The thumb pushes this key 6 mm down to throw a tip off a pipette.

- Datum: the pocket's floor, on the push rod's axis.
- Pocket in the PC-ABS shell: 22.2 wide, its back wall 4.2 behind the axis, open above and in front. The floor is the lower stop.
- Guide well under it: an oval 17.6 × 7.6 at its bottom, from 4.3 in front of the axis to 3.3 behind it, 12.5 below the floor, and about 0.23 larger a side at the top.
- Steel push rod, 2 × 1.52, its end 11 above the floor at rest. Barbs make it 2.4 across the 2 mm way. It must stay in the key.
- Return spring round the rod, 3.8 outside, its top 5 above the floor at rest; 0.6 to 2.5 N.
- Up to 15 N goes into the rod, and up to 45 N onto the stop.
- Runs dry; wiped with ethanol. Yearly need: 20,000.

Acetal slides dry on PC-ABS and takes a barbed rod without cracking, so the key is an acetal moulding.

Its cap rests 6 mm above the pocket's floor and lands there at the end of the push, so 45 N goes into the shell. The stem is 12 mm long: 6 mm of it is guided at rest and all of it when pressed, still 0.5 mm short of the well's bottom. It tapers slightly for the mould, which leaves about 0.4 mm a side at rest and less as it goes down.

The rod's socket is 1.44 × 2 mm and 6 mm deep, 0.08 mm tight on the rod's thickness, with a conical lead-in; the barbs bite across the other way. The socket sits in a 3.8 mm wide column whose end also seats the spring. Both sides of the column are cored, leaving a 2 mm top, and a further pocket thins the cap's front. The top slopes 22° down to the front, towards the thumb.

CAD program (CadQuery, mm):

```python
"""Ejector key. Z = 0 is the cap's underside, 6 above the pocket's floor at rest; the front is -Y."""

from math import cos, pi, sin
import cadquery as cq

DRAFT = 1
WALL = 2
ROD_W = 2
ROD_T = 1.52
CAP_PLAN, STEM_PLAN = (10.8, -7.3, -1, 3.9, 2.6, 2.9), (8.8, -4.3, -0.2, 3.3, 2.5, 2.8)
CAP_H = 10.4
CAP_SLOPE = 22
CAP_EDGE = 1.2
STEM_L = 12
CAP_CROWN = [(CAP_EDGE, 0, 0), (4, 0.12, 7), (6.5, 0.35, 15), (8.5, 0.9, 20), (9.8, 2, CAP_SLOPE), (CAP_H, 3.8, CAP_SLOPE)]  # height, inset, tilt
SOCKET_Z = -1
SOCKET_L = 6


def oval(z, half, front, mid, back, full_front, full_back, inset=0):
    """A level section; a fullness of 2 is an ellipse, 4 nearly square."""
    points = []
    for k in range(20):
        s, c = sin(k * pi / 10), cos(k * pi / 10)
        depth, n = (back - mid, full_back) if c > 0 else (mid - front, full_front)
        r = (abs(s) ** n + abs(c) ** n) ** (-1 / n)
        points.append(cq.Vector((half - inset) * r * s, mid + (depth - inset) * r * c, z))
    edge = cq.Edge.makeSpline(points, periodic=True, parameters=list(range(21)))
    return cq.Wire.assembleEdges([edge])


def loft(sections):
    return cq.Workplane(obj=cq.Solid.makeLoft(sections))


def pad(plane, width, height, length, radius=0.4, draft=DRAFT):
    """A rib or pocket that widens away from the plane."""
    outline = cq.Sketch().rect(width, height).vertices().fillet(radius).reset()
    return cq.Workplane(plane).placeSketch(outline).extrude(length, taper=-draft)


top = cq.Plane(cq.Location((0, 0, CAP_H), (CAP_SLOPE, 0, 0)))
hollow = (  # cored on both sides of the rod's socket
    loft([oval(-STEM_L - 1, *STEM_PLAN, 1.15), oval(CAP_H + 2, *STEM_PLAN, 1.7)])
    .cut(cq.Workplane(top).workplane(offset=-WALL).rect(40, 40).extrude(20))
    .cut(pad(cq.Plane((0, 0, SOCKET_Z), (1, 0, 0), (0, 0, 1)), 3.8, 10, CAP_H + 2))
    .union(
        cq.Workplane("XY", origin=(0, 0, SOCKET_Z))
        .box(ROD_T - 0.08, ROD_W, SOCKET_L, centered=(True, True, False))
    )
    .union(cq.Workplane(obj=cq.Solid.makeCone(1.4, 0.6, 1.2, pnt=cq.Vector(0, 0, SOCKET_Z))))  # lead-in
)

crown = [
    oval(0, *CAP_PLAN, inset).moved(cq.Location((0, 0, z), (tilt, 0, 0)))
    for z, inset, tilt in CAP_CROWN
]
button = (
    loft([oval(0, *CAP_PLAN, 1.2), oval(0.35, *CAP_PLAN, 0.38), oval(CAP_EDGE, *CAP_PLAN)])
    .union(loft(crown))
    .union(loft([oval(-STEM_L, *STEM_PLAN, 0.26), oval(2, *STEM_PLAN)]))
    .cut(hollow)
    .cut(pad(cq.Plane((0, -5.05, 4.5), (1, 0, 0), (0, 0, -1)), 8, 1.1, 6, 0.5))
)

result = button
```
